- Holds the oil and guides the piston of a double-acting hydraulic cylinder. Positions run from this part's base end, z = 0.
- Base cap, S355: 38.45 mm spigot up to z = 10; 48.3 mm outside, its edge bevelled 4.15 mm at 45 degrees.
- Piston: wear rings for a 38.1 H8 bore, running from z = 27.4 to 198.6. Its seal is 38.5 mm across when free.
- Gland: flange on the mouth at z = 268; M42 x 1.5 from z = 246 to 261; 38.9 mm pilot from z = 219 to 246, with a 3 mm O-ring on a 34.2 mm groove floor. An M4 x 4 screw locks its neck at z = 263.5.
- Two S355 port stems on one side, at z = 23 and 205: 9.9 mm pilots ending 22.15 mm from the axis, 6 mm passages.
- 207 bar, surges of 310; gland preload up to 40 kN.
- Lies in a 56 mm channel, outdoors.
- 2,000 a year.

The cap and port stems are S355, so I weld them to a drawn S355 tube, 48.3 mm outside. Welding distorts and scales the bore, so it is honed to 38.1 H8 afterwards. The first 25 mm are opened to 38.5 mm, which seats the spigot and gives the hone a run-out before the wear rings' track.

From the mouth I bore a 39 mm seat, 67 mm deep. It squeezes the O-ring by 20% and lets the piston seal pass the upper port hole without touching it. Away from the port holes the hoop stress peaks here, at 147 MPa in a 310 bar surge. Tapered lead-ins guide the seals into the seat and the bore.

Reliefs of 42.3 mm before and behind the thread leave 3 mm of wall: 40 kN on 427 mm² is 94 MPa. Flat sockets, 10 mm across, locate the port stems, and a 45 degree bevel meets the cap's to form the weld's V.

The model, in CadQuery:

```python
"""Barrel. z = 0 is its base end; places named _AT count from the base cap's outer face, 52 mm before it."""

from math import radians, tan
import cadquery as cq

TUBE_D = 48.3
BORE = 38.1  # honed to H8 after welding
SEAM_AT = 52
MOUTH_AT = 320
PORTS_AT = (75, 257)
EDGE = 0.5  # broken edges
PITCH = 1.5  # gland thread
RELIEF_W = 3
LEAD_L, LEAD_ANGLE = 2, 15  # lead-ins that a seal passes
OIL_D = 6  # passages
ROOT_D = 40  # root of the ring weld's V; the first pass fuses it down to the cap's spigot
PORT_SOCKET_D, PORT_SOCKET_L = 10, 2
SPIGOT_L = 10
POCKET_DEPTH = 8
GLAND_THREAD, THREAD_L = 42, 15  # M42 x 1.5
BARREL_RELIEF_D = 42.3  # before and behind the thread
GLAND_BORE, GLAND_BORE_DEPTH = 39, 67  # seats the gland, and lets the piston seal pass the port hole untouched
RUNOUT_D = 38.5  # from the cap end to the closed piston: seats the spigot, and lets the hone run out
LOCK_D = 4
LOCK_DEPTH = 4.5
NECK_L = 7  # between flange and thread
PISTON_L = 26
RECESS_L = 8  # depth of the piston's recess for the rod
STUD_L = 41
BARREL_L = MOUTH_AT - SEAM_AT
CAP_L = SEAM_AT + SPIGOT_L
CLOSED_AT = CAP_L - POCKET_DEPTH + STUD_L + RECESS_L - PISTON_L
RUNOUT_L = CLOSED_AT - SEAM_AT
LEAD_DROP = 2 * LEAD_L * tan(radians(LEAD_ANGLE))
BARREL_MINOR = GLAND_THREAD - PITCH
SEAT_LEAD_L = LEAD_L * (BARREL_MINOR - GLAND_BORE) / LEAD_DROP
BORE_LEAD_L = LEAD_L * (GLAND_BORE - BORE) / LEAD_DROP
RING_BEVEL = (TUBE_D - ROOT_D) / 2
PORT_BASE = TUBE_D / 2 - PORT_SOCKET_L


def turned(*points):
    """Revolves a half section of (diameter, z) points about the z axis."""
    section = cq.Workplane("XZ").polyline([(d / 2, z) for d, z in points]).close()
    return section.revolve(360, (0, 0, 0), (0, 1, 0))


thread_end = BARREL_L - NECK_L - THREAD_L
relief_end, seat_end = thread_end - RELIEF_W, BARREL_L - GLAND_BORE_DEPTH
ports = [(0, z - SEAM_AT) for z in PORTS_AT]

barrel = turned(
    # outside, from the cap end to the mouth
    (RUNOUT_D + 2 * EDGE, 0),
    (ROOT_D, 0),
    (TUBE_D, RING_BEVEL),
    (TUBE_D, BARREL_L - EDGE),
    (TUBE_D - 2 * EDGE, BARREL_L),
    # inside, from the mouth back to the cap end
    (BARREL_RELIEF_D + 2 * EDGE, BARREL_L),
    (BARREL_RELIEF_D, BARREL_L - EDGE),
    (BARREL_RELIEF_D, BARREL_L - NECK_L),
    (GLAND_THREAD, BARREL_L - NECK_L),
    (GLAND_THREAD, thread_end),
    (BARREL_RELIEF_D, thread_end),
    (BARREL_RELIEF_D, relief_end),
    (BARREL_MINOR, relief_end),
    (GLAND_BORE, relief_end - SEAT_LEAD_L),
    (GLAND_BORE, seat_end),
    (BORE, seat_end - BORE_LEAD_L),
    (BORE, RUNOUT_L),
    (RUNOUT_D, RUNOUT_L),
    (RUNOUT_D, EDGE),
)

oil_holes = cq.Workplane("YZ").pushPoints(ports).circle(OIL_D / 2).extrude(-TUBE_D)
lock_hole = cq.Workplane("YZ").center(0, BARREL_L - LOCK_DEPTH).circle(LOCK_D / 2).extrude(-TUBE_D)
sockets = (
    cq.Workplane("YZ")
    .workplane(offset=-PORT_BASE)
    .pushPoints(ports)
    .circle(PORT_SOCKET_D / 2)
    .extrude(-TUBE_D)
)

result = barrel.cut(oil_holes).cut(lock_hole).cut(sockets)
```
